- This sheet repeats 79 times in a motor's rotor core, with one different sheet at the end; together they are 40 mm high.
- Shaft (datum: its axis): 17.07 mm over a knurl, with a slot 4.1 mm wide whose floor is 6.8 mm from the axis. The slot marks 0 degrees.
- Eight magnet arcs, inner radius 19.1 mm, 33 degrees wide, centred at 0 degrees and every 45. They are glued with a 0.1 mm film and must be spaced and driven by the core.
- A north pole must line up with the shaft's slot without a fixture.
- Torque: up to 4.3 N m between magnets and shaft, at 3000 rpm.
- The core should reach the shaft press as one piece.
- Quantity: 1,580,000 a year.

At this quantity the die should do the assembly too. Each 0.5 mm sheet of M400-50A has four half-sheared pegs, 2 mm across and 0.25 mm high, which are pressed into the pits of the next sheet with 0.02 mm of interference. The core leaves the die as one pack.

The outside is 38 mm, which leaves the glue its 0.1 mm. Between magnets the gap is 12 degrees, or 4.0 mm at their inner edge. A rib 3.7 mm wide and 0.8 mm high fills it with about 0.15 mm each side, so it both spaces the magnets and pushes them round.

The 17 mm bore presses on the knurl. A 4 mm tab reaches in to 7 mm from the axis and runs in the shaft's slot with 0.05 mm each side, which sets the poles. If the knurl slipped, the tabs alone would carry 4.3 N m at about 14 MPa. Four 4 mm holes lie between the pegs.

The part in build123d (millimetres):

```python
"""Rotor lamination. Its four pegs are pressed into the pits of the next sheet as it is blanked."""

import math
from build123d import *

sheet_t = 0.5
bore_d = 46
poles, air_gap = 8, 0.5
sleeve_t, glue_line = 0.3, 0.1
rotor_d = bore_d - 2 * air_gap
magnet_t = 3
core_d = rotor_d - 2 * (sleeve_t + magnet_t + 2 * glue_line)
core_rib_w, core_rib_high, core_rib_r = 3.7, 0.8, 0.3  # ribs space the magnets and drive them
core_hole_d, core_hole_at = 4, 12.5
interlock_d, interlock_high, interlock_press = 2, 0.25, 0.02  # half-sheared pegs lock the sheets into one pack in the die
core_key_w = 4
core_key_at = 7
knurl_d = 17
UP = (Align.CENTER, Align.CENTER, Align.MIN)


def turned(point, angle):
    """A point of the section, turned about the axis."""
    c, s = math.cos(math.radians(angle)), math.sin(math.radians(angle))
    return (point[0] * c - point[1] * s, point[0] * s + point[1] * c)


def fourfold(point):
    return [turned(point, 90 * k) for k in range(4)]


pole_angles = [360 / poles * k for k in range(poles)]
interlocks = fourfold(turned((core_hole_at, 0), 45))


def rotor_section():
    with BuildSketch() as section:
        Circle(core_d / 2)
        with PolarLocations(core_d / 2, poles, pole_angles[1] / 2):
            RectangleRounded(2 * core_rib_high, core_rib_w, core_rib_r)
        Circle(knurl_d / 2, mode=Mode.SUBTRACT)
        with Locations((knurl_d / 2, 0)):
            RectangleRounded(knurl_d - 2 * core_key_at, core_key_w, core_rib_r)
        with PolarLocations(core_hole_at, 4):
            Circle(core_hole_d / 2, mode=Mode.SUBTRACT)
    return section.sketch


with BuildPart() as sheet:
    extrude(rotor_section(), amount=sheet_t, dir=(0, 0, 1))
    with Locations(*interlocks):
        Cylinder(interlock_d / 2, interlock_high, align=UP, mode=Mode.SUBTRACT)
        with Locations((0, 0, sheet_t)):
            Cylinder((interlock_d + interlock_press) / 2, interlock_high, align=UP)

result = sheet.part
```
